At each corner of a greenhouse robot an ultrasonic sensor looks down for the pipe rail. This part holds it out from the steel frame.

Take the outer face of the frame's side web as x = 0 and the web's end as y = 0, positive beyond the end.

- Sensor: M18 thread, 35 g, axis vertical at x = 90 mm, y = 23 mm, held between its own hexagon and a nut 24 mm across flats.
- The bumper's shell leaves at least 20 mm beyond the sensor's axis in y.
- At two of the corners a laser scanner sits above. One of its M5 screws, at x = 71, y = 12, is turned from below with a long driver.
- A snagged lead may pull down with 50 N at the sensor.
- Left and right corners are mirror images; one article for all is preferred.
- Wet air, 200 a year.

A flat plate can be turned over, so one article serves left and right corners. That rules out a bend or a flange. I cut it by laser from 3 mm S235, which welds straight to the frame's web and is coated with it.

The root is 37 mm long. A 50 N pull at 90 mm bends it with 4.5 N m, and 4,500/(37 × 3²/6) gives 81 MPa. The sensor also stands 41.5 mm beyond the root's middle, so the pull twists the root with 2.1 N m. That adds 20 MPa of shear and makes 88 MPa in all, which mild steel bears.

From the root the plate narrows toward the sensor and ends 14 mm round its axis. That seats the nut and stays at least 6 mm inside the bumper's shell. The sensor's hole is 18.5 mm. Beside it a 10 mm hole lets the driver through to the scanner's screw, with over 7 mm of metal left between the two. Corners without a scanner have the hole too, since a second drawing would cost more than the cut.

CAD program (build123d, mm):

```python
"""Detector arm. The web's outer face lies at x = 185 and its end at y = -742; beyond the end, y runs negative."""

import math
from build123d import *

SKIN = 3
RECESS_Y = 748
SCANNER_AT = (-270, -730)
SCANNER_PCD = 56
SCANNER_PULL = 60
DETECTOR_AT = (275, -765)
SHEET = 3
WEB_X = 182
FRAME_Y = RECESS_Y - 2 * SKIN
CHIN_Y = 700
X, Y, Z = Vector(1, 0, 0), Vector(0, 1, 0), Vector(0, 0, 1)
ADD, CUT = Mode.ADD, Mode.SUBTRACT
UP = (Align.CENTER, Align.CENTER, Align.MIN)


def sin(a):
    return math.sin(math.radians(a))


def cos(a):
    return math.cos(math.radians(a))


def level(z):
    return Plane.XY.offset(z)


def facing(at, way):
    """The place whose z axis points the given way."""
    way = Vector(way)
    return Plane(at, x_dir=Y if abs(way.X) > 0.99 else X - way * way.X, z_dir=way).location


def ring(r, count, start=0):
    return [(r * cos(start + 360 * k / count), r * sin(start + 360 * k / count)) for k in range(count)]


def studs(points, way, d, length, mode=ADD):
    with Locations(*[facing(p, way) for p in points]):
        Cylinder(d / 2, length, align=UP, mode=mode)


def holes(points, way, d, depth):
    studs(points, way, d, depth, CUT)


def raise_(sketch, plane, amount, mode=ADD, taper=0):
    """Extrudes a sketch from a plane."""
    extrude(plane * sketch, amount, dir=plane.z_dir, mode=mode, taper=taper)


def outline(points, r=0):
    """A closed polygon; a third number, or else r, rounds a corner."""
    with BuildSketch() as s:
        Polygon(*[p[:2] for p in points], align=None)
        for p in points:
            if radius := p[2] if len(p) > 2 else r:
                fillet(s.vertices().sort_by_distance((*p[:2], 0))[0], radius)
    return s.sketch


WEB_OUT = WEB_X + SHEET

x, y = DETECTOR_AT
with BuildPart() as p:
    raise_(outline([(WEB_OUT, -FRAME_Y), (x - 25, y - 14, 20), (x + 14, y - 14, 13), (x + 14, y + 14, 13), (WEB_OUT + 35, y + 30, 40), (WEB_OUT + 10, -CHIN_Y - 5), (WEB_OUT, -CHIN_Y - 5)]), level(-SHEET / 2), SHEET)
    holes([(x, y, -SHEET / 2)], Z, 18.5, SHEET)
    u, v = ring(SCANNER_PCD / 2, 3, SCANNER_PULL)[2]
    holes([(-SCANNER_AT[0] - u, SCANNER_AT[1] + v, -SHEET / 2)], Z, 10, SHEET)  # a driver reaches the scanner's screw through it

result = p.part
```
